- In a floor robot's brush gearbox, this gear makes a soft beater turn against the bristle roller.
- It runs between two spur gears of module 0.6 and 20 degrees, without profile shift. One is a PA6 idler with 44 teeth, its axis 18.6 mm away. The other is the beater's acetal gear with 24 teeth, 12.6 mm away. Both have faces 4 mm wide.
- It turns freely on a fixed steel pin of 2 mm, between two bosses 4.4 mm apart.
- The beater turns at about 1,420 rpm.
- Tooth force: 5 N in use, about 25 N when the beater jams.
- Some fine dust gets in.
- Yearly need: 60,000.

The two axis distances leave room for 18 teeth. That is just enough to avoid undercut at 20 degrees, so the teeth need no profile shift. The gear turns at 1,420 x 24 / 18 = 1,890 rpm.

It is moulded in PA6, which takes the shock of a jam well. At 25 N the root stress is about 25 / (4 x 0.6 x 0.31) = 34 MPa, with 0.31 as the form factor. That factor counts on rounded tooth roots, so these have a radius of 0.2 mm: in sharp corners the stress would peak well above this, and a jam could start a crack. The neighbours' tips stay 0.18 mm off the bottom of the gaps and clear the rounding. PA6 runs well on the beater's acetal. Against the idler it is PA6 on PA6, which wears faster, so that pair needs a life test.

The face is 4 mm wide, like its neighbours', and leaves 0.2 mm to each boss. The bore is 2.15 mm, so the gear stays free on its pin. At under 12 mm across it is a plain solid disc, with no web to core out.

The model, in CadQuery:

```python
"""Reversing gear."""

import math
import cadquery as cq

BACKLASH = 0.2
BRUSH_M, BRUSH_TEETH = 0.6, dict(reverser=18)
BRUSH_2 = (7.1, 11.1)
ROOT_R = 0.2  # in sharp tooth roots a jam could start a crack


def polar(r, angle):
    return r * math.cos(math.radians(angle)), r * math.sin(math.radians(angle))


def teeth(plane, m, count):
    """Involute teeth of 20 degrees, one on +x, with radial flanks below the base circle."""
    pitch, alpha = m * count / 2, math.radians(20)
    base, tip, root = pitch * math.cos(alpha), pitch + m * 0.95, pitch - m * 1.25
    involute = lambda a: math.tan(a) - a
    half = lambda r: math.degrees((math.pi / 2 - BACKLASH / 2) / count + involute(alpha) - involute(math.acos(min(base / r, 1))))
    mid = base + 0.4 * (tip - base)
    outline = plane.moveTo(*polar(root, half(base) - 360 / count))
    for a in (360 * k / count for k in range(count)):
        outline = (
            outline.lineTo(*polar(root, a - half(base)))
            .lineTo(*polar(base, a - half(base)))
            .threePointArc(polar(mid, a - half(mid)), polar(tip, a - half(tip)))
            .lineTo(*polar(tip, a + half(tip)))
            .threePointArc(polar(mid, a + half(mid)), polar(base, a + half(base)))
            .lineTo(*polar(root, a + half(base)))
        )
    return outline.close()


def make_reversing_gear():
    count = BRUSH_TEETH["reverser"]
    z0, z1 = BRUSH_2
    return (
        teeth(cq.Workplane("XY", origin=(0, 0, z0)), BRUSH_M, count)
        .extrude(z1 - z0)
        .edges("|Z")
        .filter(lambda e: math.hypot(e.Center().x, e.Center().y) < BRUSH_M * (count / 2 - 1))
        .fillet(ROOT_R)
        .faces(">Z")
        .workplane(origin=(0, 0, 0))
        .hole(2.15)
    )


result = make_reversing_gear()
```
